- A finger of a prosthetic hand swings sideways on this pin, which also guides the cord that closes the finger.
- Datum: the front face of the frame's fork, on the pin's axis.
- Fork: 3 mm reamed holes, 9.8 mm from front to back face. Between the ears sits the finger's foot, 4 mm thick, bore 3.03 mm, swinging 6.5° each way.
- In front of the fork, a ledge of the frame lies 1.95 mm below the axis.
- Cord: 1 mm braided polyethylene. It runs square to the pin, 1.8 mm in front of the fork, and must cross the swing axis. It may arrive or leave up to 28° off straight.
- Cord pull: 365 N at worst.
- The finger must come off for repair.
- Sweat and damp.
- 400 a year, four in each hand.

The cord saws at this pin on every grip, so the eye matters most. Its throat is 1.5 mm, and it opens both ways on a 4 mm radius. Through a head 3.8 mm thick, that curve reaches 28° at the mouth, so the cord meets no edge. The eye is polished.

It lies on the pin's axis, which leaves the cord no arm to swing the finger. Two flats on the 5 mm head keep it upright: the lower one stands 0.05 mm above the frame's ledge.

At worst the cord arrives and leaves 28° off to the same side, and so is bent by 56°. At 365 N it then pushes with 2 × 365 × sin 28° = 343 N. At 1.8 mm from the fork, that bends the 2.98 mm shank with about 240 MPa. Stainless 420, hardened to 50 HRC, takes this and resists both wear and sweat.

The pin is turned, and the shank ground for a slip fit. A groove behind the fork takes a standard clip, so the finger comes off without pressing.

The part in CadQuery (millimetres):

```python
"""Spread pin, stood on end: z runs forward from the fork's front face, and y is up in the hand.

EAR_Y and SPREAD_EYE_Y count backward from the middle of the finger's foot.
"""

import math
import cadquery as cq

SLIP = 0.02
LEAD_IN = 0.3
CLIPS, CLIP_T, CLIP_PLAY, CLIP_LAND = {3: (2.3, 6), 4: (3.2, 7)}, 0.6, 0.05, 1  # DIN 6799: groove and outside, by the pin's size
JOINT_PIN = 3
EAR_Y = (-4, 5.8)
SPREAD_HEAD, SPREAD_FLAT, SPREAD_EYE, SPREAD_EYE_Y = (5, 3.8), 1.9, 1.5, -5.8  # the cord crosses the spread axis, and so has no arm about it
EYE_FLARE = 4  # the polished eye opens both ways on this radius, so that the cord meets no edge up to 28 degrees


def clip_groove(face):
    """The ends of the groove for a clip that lies on a face at -face."""
    return -face - CLIP_T - CLIP_PLAY, -face


SPREAD_PIN_GROOVE = clip_groove(EAR_Y[1] - EAR_Y[0])
foot = SPREAD_PIN_GROOVE[0] - CLIP_LAND
shank_r = (JOINT_PIN - SLIP) / 2
head_r = SPREAD_HEAD[0] / 2
SPREAD_PIN_PROFILE = [
    (0, foot),
    (shank_r - LEAD_IN, foot),
    (shank_r, foot + LEAD_IN),
    (shank_r, 0),
    (head_r, 0),
    (head_r, SPREAD_HEAD[1]),
    (0, SPREAD_HEAD[1]),
]

pin = cq.Workplane("XZ").polyline(SPREAD_PIN_PROFILE).close().revolve(360, (0, 0, 0), (0, 1, 0))

groove = (
    cq.Workplane("XY", origin=(0, 0, SPREAD_PIN_GROOVE[0]))
    .circle(JOINT_PIN)
    .circle(CLIPS[JOINT_PIN][0] / 2)
    .extrude(SPREAD_PIN_GROOVE[1] - SPREAD_PIN_GROOVE[0])
)

flats = (
    cq.Workplane("XY")
    .pushPoints([(0, -SPREAD_FLAT - 1), (0, SPREAD_FLAT + 1)])
    .rect(2 * JOINT_PIN, 2)
    .extrude(SPREAD_HEAD[1])
)

eye_r = SPREAD_EYE / 2
mouth_r = eye_r + EYE_FLARE - math.sqrt(EYE_FLARE**2 - SPREAD_FLAT**2)
eye = (
    cq.Workplane("XY", origin=(0, 0, EAR_Y[0] - SPREAD_EYE_Y))
    .moveTo(0, -SPREAD_FLAT)
    .lineTo(mouth_r, -SPREAD_FLAT)
    .threePointArc((eye_r, 0), (mouth_r, SPREAD_FLAT))
    .lineTo(0, SPREAD_FLAT)
    .close()
    .revolve(360, (0, 0, 0), (0, 1, 0))
)

result = pin.cut(groove).cut(flats).cut(eye)
```
